A worm gearbox drives its machine through this shaft, which the machine's own 25 mm shaft, with an 8 mm key, passes through over a length of 92 mm. Measured from the middle, a bronze gear wheel with a 46 JS7 bore and an 8 mm keyway sits from -12 to +12. Two 6008 bearings, bore 40 mm and 15 wide, have their inner faces at -21 and +21, and 40 mm lip seals run outside them, from 38.5 to 45.5 on each side. The wheel brings 80 N m and up to 310 N along the axis, either way; the machine may pull sideways with 2,270 N at an end face. It turns at 46 rpm in oil. We make 4,000 a year.

Everything slides on from the ends, so the diameter is largest near the middle. A 51 mm collar stops the wheel on one side. The wheel's seat is 46.06 mm, a press fit, and a circlip groove at +12 holds the other side. Shoulders of 45 mm locate the bearings. One ground 40 mm journal at each end serves both bearing and seal.

The bore's keyway runs the full 92 mm. The wheel's key seat is cut on the opposite side, where 6.5 mm of wall stays under it. Above the bore's keyway it would be 3.2 mm.

C45 bar, turned, is ample. Taking the journal as a tube bored out to the keyway's corners, 40 over 32.6 mm, 80 N m gives about 11 MPa of shear. Both mouths of the bore are coned, so that the machine's shaft enters easily.

CAD program (build123d, mm):

```python
"""Hollow shaft."""

from math import radians, tan
from build123d import *

CUT = Mode.SUBTRACT
HALF_TURN = Rot(0, 0, 180)
SIDES = (-1, 1)
DRAFT = 1.5
K5 = 0.01
WHEEL_FIT = 0.06
LEAD_IN, LEAD_ANGLE = 0.6, 30  # cones by which the wheel goes on its seat and the machine's shaft enters the bore
B6008 = (40, 68, 15)
CLIP_45 = (42.5, 1.75, 4.7, 6.7, 2.5, 6)
WHEEL_KEY = (8, 7, 20, 4)
KEYWAY = {8: 3.3, 6: 2.8, 5: 2.3}  # DIN 6885: depth in the hub
SPIGOT_END = 46
OUT_BORE = 25
OUT_BEARING = 21
FACE = 24
WHEEL_SEAT = 46
WHEEL_GROOVE = (FACE / 2, FACE / 2 + CLIP_45[1] + 0.1)
WHEEL_D = 82


def lean(depth, angle=DRAFT):
    return depth * tan(radians(angle))


def stepped(start, *lands, edge=0.5, eased=()):
    """Outline (radius, height) of a shaft from its lands (diameter, end), with both ends chamfered and a lead-in at each eased shoulder."""
    points = []
    for diameter, end in lands:
        points += [(diameter / 2, start), (diameter / 2, end)]
        start = end
    for z in eased:
        k = [height for _, height in points].index(z)
        way = 1 if points[k + 1] > points[k] else -1
        (low, _), (high, _) = sorted(points[k:k + 2])
        foot = max(low, high - LEAD_IN)
        points[k:k + 2] = sorted({(low, z), (foot, z), (high, z + way * lean(high - foot, 90 - LEAD_ANGLE))})[::way]
    (r0, z0), (r1, z1) = points[0], points[-1]
    return [(r0 - edge, z0), (r0, z0 + edge), *points[1:-1], (r1, z1 - edge), (r1 - edge, z1)]


def solid(outline):
    return [(0, outline[0][1]), *outline, (0, outline[-1][1])]


def turned(points, mode=Mode.ADD, plane=Plane.XZ):
    """Revolves a half section (radius, height) about the plane's upright axis."""
    with BuildSketch(plane) as section:
        Polygon(*points, align=None)
    revolve(section.sketch, Axis(plane.origin, plane.y_dir), mode=mode)


def ring(bore, outside, z0, z1, mode=Mode.ADD, plane=Plane.XZ):
    turned([(bore / 2, z0), (outside / 2, z0), (outside / 2, z1), (bore / 2, z1)], mode, plane)


def lead_in(bore, z, way, plane=Plane.XZ):
    """Eases the mouth of a bore that runs from z upward (1) or downward (-1)."""
    turned(solid([(bore / 2 + LEAD_IN, z), (bore / 2 - LEAD_IN, z + way * lean(2 * LEAD_IN, 90 - LEAD_ANGLE))]), CUT, plane)


def keyway(bore, width, z0, z1):
    with Locations((0, 0, z0)):
        Box(bore / 2 + KEYWAY[width], width, z1 - z0, align=(Align.MIN, Align.CENTER, Align.MIN), mode=CUT)


def key_seat(diameter, z, key):
    """The floor of a shaft's keyway, which faces +x."""
    return Plane((diameter / 2 - key[3], 0, z), x_dir=(0, 0, 1), z_dir=(1, 0, 0)).location


def hollow_shaft_outline():
    journal = B6008[0] + K5
    return stepped(-SPIGOT_END, (journal, -OUT_BEARING), (45, -17), (51, -FACE / 2), (WHEEL_SEAT + WHEEL_FIT, FACE / 2), (45, OUT_BEARING), (journal, SPIGOT_END),
                   edge=1, eased=[FACE / 2])


def make_key(key):
    with BuildPart() as bar:
        with BuildSketch():
            SlotOverall(key[2], key[0])
        extrude(amount=key[1])
    return bar.part


with BuildPart() as shaft:
    turned(solid(hollow_shaft_outline()))
    ring(CLIP_45[0], WHEEL_D, *WHEEL_GROOVE, CUT)  # a circlip keeps the wheel on its collar
    Hole(OUT_BORE / 2)  # worm box 050: 25 H8, keyed
    for s in SIDES:
        lead_in(OUT_BORE, s * SPIGOT_END, -s)
    keyway(OUT_BORE, 8, -SPIGOT_END, SPIGOT_END)
    add(HALF_TURN * key_seat(WHEEL_SEAT, 0, WHEEL_KEY) * make_key(WHEEL_KEY), mode=CUT)

result = shaft.part
```
